- Sits on the end of a small servo motor's shaft and drives the first gear wheel of a robot joint.
- The wheel has 99 teeth of module 1, profile shift −0.2. Its axis is 58 mm away, and its teeth lie 5 to 15 mm below the motor housing's face.
- The shaft is 7 mm across with a 2 × 2 mm key. It ends 16 mm below the face and has an M3 thread in its end. A shoulder 10.8 mm across lies 2 mm below the face.
- 1.25 N m continuous, 3.5 N m at peak, both directions, up to 4,500 rpm, in oil.
- The pocket round it is 28 mm across and 21 deep.
- The motor's ball bearings must not take a pressing force when it is fitted.
- Quantity: 1,500 a year.

A 58 mm centre distance with 99 teeth opposite leaves 17 teeth for this pinion. I shift its profile by +0.2 to thicken the roots. The wheel's −0.2 balances that, so the centre distance stays as it is.

It may not be pressed on, so the bore slides over the shaft. A key carries the torque, retaining compound fills the play, and the end screw clamps the pinion against the shoulder. The keyway leaves 2.8 mm of steel under the tooth roots.

The teeth are 12.2 mm long and overlap the 10 mm wheel at both ends, so small errors in position don't narrow the contact. A 14.5 mm collar, just smaller than the roots, reaches the shoulder and lets the hob run out. The blank is turned from 16MnCr5 bar, hobbed, broached and case-hardened. Then the bore is ground and the teeth are honed.

The model, in CadQuery:

```python
"""J4 motor pinion."""

import math
import cadquery as cq

KEY = {2: (2, 1.2, 1)}  # DIN 6885 by width: height, depth in the shaft, depth in the hub
PRESSURE_ANGLE = 20


def sin(angle):
    return math.sin(math.radians(angle))


def cos(angle):
    return math.cos(math.radians(angle))


def tan(angle):
    return math.tan(math.radians(angle))


def polar(radius, angle):
    return radius * cos(angle), radius * sin(angle)


def keyway_depth(bore, width):
    return bore / 2 + KEY[width][2]


KEY_PLAY = 0.04
SHAFT_KEY = {7: 2}
J4_THINNED = 0.045
m, z, shift = 1, 17, 0.2
J4_MOTOR_TEETH, J4_MOTOR_END, J4_MOTOR_SHOULDER = (-16.2, -4), 7, -2  # the pinion slides on with retaining compound and is clamped to the shaft's shoulder, 2 clear of housing and seal
HUB = 14.5
EDGE = 0.3

pitch_radius = m * z / 2
tip_radius = pitch_radius + m * (1 + shift)
root_radius = tip_radius - 2.25 * m


def half_tooth(radius):
    """Half the angle that a tooth takes up at this radius, in radians."""
    angle = math.radians(PRESSURE_ANGLE)
    there = math.acos(min(pitch_radius * math.cos(angle) / radius, 1))
    thick = m * (math.pi / 2 + 2 * shift * tan(PRESSURE_ANGLE)) - J4_THINNED
    return thick / 2 / pitch_radius + math.tan(angle) - angle - math.tan(there) + there


def tooth_gap(low, high):
    """What the hob takes out between two heights. At low, a tooth points along x."""
    root, tip = root_radius, tip_radius + 0.1 * m
    foot = pitch_radius * cos(PRESSURE_ANGLE)
    radii = [foot + (tip - foot) * share for share in (0, 0.15, 0.4, 0.7, 1)]

    def point(r, side):
        return polar(r, 180 / z + side * (180 / z - math.degrees(half_tooth(r))))

    return (
        cq.Workplane("XY", origin=(0, 0, low))
        .moveTo(*point(root, -1))
        .lineTo(*point(foot, -1))
        .spline([point(r, -1) for r in radii[1:]], includeCurrent=True)
        .threePointArc(polar(tip, 180 / z), point(tip, 1))
        .spline([point(r, 1) for r in radii[-2::-1]], includeCurrent=True)
        .lineTo(*point(root, 1))
        .threePointArc(polar(root, 180 / z), point(root, -1))
        .close()
        .extrude(high - low)
    )


start, shoulder = J4_MOTOR_TEETH
end = J4_MOTOR_SHOULDER
hub, bore = HUB / 2, J4_MOTOR_END / 2

# turned blank, with its bore and chamfers
result = (
    cq.Workplane("XZ")
    .polyline([
        (tip_radius - EDGE, start),
        (tip_radius, start + EDGE),
        (tip_radius, shoulder - EDGE),
        (tip_radius - EDGE, shoulder),
        (hub, shoulder),
        (hub, end - EDGE),
        (hub - EDGE, end),
        (bore + EDGE, end),
        (bore, end - EDGE),
        (bore, start + EDGE),
        (bore + EDGE, start),
    ])
    .close()
    .revolve(360, (0, 0, 0), (0, 1, 0))
)

# teeth
gap = tooth_gap(start, shoulder)
for k in range(z):
    result = result.cut(gap.rotate((0, 0, 0), (0, 0, 1), 360 * k / z))

# keyway
key_width = SHAFT_KEY[J4_MOTOR_END]
keyway = (
    cq.Workplane("XY", origin=(0, 0, start - 1))
    .box(keyway_depth(J4_MOTOR_END, key_width), key_width + KEY_PLAY, end - start + 2, centered=(False, True, False))
)
result = result.cut(keyway)
```
